Design the cross wall that ties together the inner frame of a foam survey aircraft, just behind the wing's main tube. The sheets that it joins are 3 mm thick. x is measured from the centre plane, z from the belly, in mm.

- Side plates: inner faces at x = -82 and 82, with slots from z = 88 to 104.
- Battery deck: ends here at z = 23 to 26, with a tab 40 wide.
- Camera frame: z = 33 to 36, tab 40 wide; brings 16 N (half of 0.8 kg at 4 g).
- Electronics platform: its end, 104 wide, rests here with its underside at z = 100.
- Parachute floor: underside at z = 138, with slots 16 wide at x = -66 and 66.
- Signal leads cross above the platform at z = 130.
- The round foam belly has an inner half width of about 65 at z = 23 and 82 at z = 38.
- Cooling air must flow from nose to tail.
- 3,000 a year; parts are glued.

The parts that it joins are flat sheets, so this one is too: 3 mm plywood, laser cut, with tabs and slots that set the frame square while the glue cures.

It is 164 mm wide, with side tabs that reach 3 mm further into the side plates and two head tabs for the floor. The lower corners are cut at two slopes to follow the round belly.

From z = 100 upward the middle is open over 104.2 mm. The platform's end drops into this notch, and the leads pass over it. Below, a window up to 140 mm wide, from z = 44 to 88, lets the air through. Between the two openings a beam 12 mm deep carries the platform.

The narrowest bridge lies between the notch for the deck and the slot for the camera frame, 6.8 mm deep. With 16 N spread over 40 mm it sees 80 N mm on 23 mm³, about 3.5 MPa.

CAD program (CadQuery, mm):

```python
"""Bulkhead, drawn flat: y here is the brief's z, the height from the belly, and z is the plate's thickness. The platform's end lies in its top."""

import cadquery as cq

PLY = 3  # frame plywood
FAR = 150  # reach of a cut that runs right out
FRAME_X, DECK_Z, TRAY_Z, PLATFORM_Z, FLOOR_Z = 85, 23, 30, 100, 138
FRAME_Z = TRAY_Z + PLY
BULKHEAD_Y = (364, 489)
SLOT_PLAY = 0.2
BULKHEAD = [(54, DECK_Z), (74, 38), (FRAME_X - PLY, 56), (FRAME_X - PLY, FLOOR_Z)]
BULKHEAD_WINDOW = [(56, 44), (70, 62), (70, 88)]
FOOT_TAB, HEAD_TAB, SIDE_TAB = 40, (66, 16), (88, 104)  # head tabs: x, width
PLATFORM = [(48, 252), (54, 228), (FRAME_X - PLY, 228), (FRAME_X - PLY, 273), (52, 273), (52, BULKHEAD_Y[0] + PLY)]


def both_sides(half):
    """A symmetric outline from its half at x >= 0."""
    return [*half, *((-x, y) for x, y in reversed(half) if x)]


def slot(w, h, *places):
    return cq.Workplane("XY").pushPoints(places).rect(w + SLOT_PLAY, h + SLOT_PLAY).extrude(PLY)


def bulkhead_blank(half, window):
    """With tabs for the floor and the side plates, and a slot for the camera frame."""
    opening = cq.Workplane("XY").polyline(both_sides(window)).close().extrude(PLY).edges("|Z").fillet(8)
    blank = cq.Workplane("XY").polyline(both_sides(half)).close().extrude(PLY)
    head_tabs = (
        cq.Workplane("XY")
        .pushPoints(both_sides([(HEAD_TAB[0], FLOOR_Z + PLY / 2)]))
        .rect(HEAD_TAB[1], PLY)
        .extrude(PLY)
    )
    side_tabs = (
        cq.Workplane("XY")
        .moveTo(0, sum(SIDE_TAB) / 2)
        .rect(2 * FRAME_X, SIDE_TAB[1] - SIDE_TAB[0])
        .extrude(PLY)
    )
    return (
        blank.union(head_tabs)
        .union(side_tabs)
        .cut(opening)
        .cut(slot(FOOT_TAB, PLY, (0, FRAME_Z + PLY / 2)))
    )


platform_end = (
    cq.Workplane("XY")
    .moveTo(0, PLATFORM_Z + FAR / 2)
    .rect(2 * PLATFORM[-1][0] + SLOT_PLAY, FAR)
    .extrude(PLY)
)

bulkhead = (
    bulkhead_blank(BULKHEAD, BULKHEAD_WINDOW)
    .cut(slot(FOOT_TAB, PLY, (0, DECK_Z + PLY / 2)))
    .cut(platform_end)
)

result = bulkhead
```
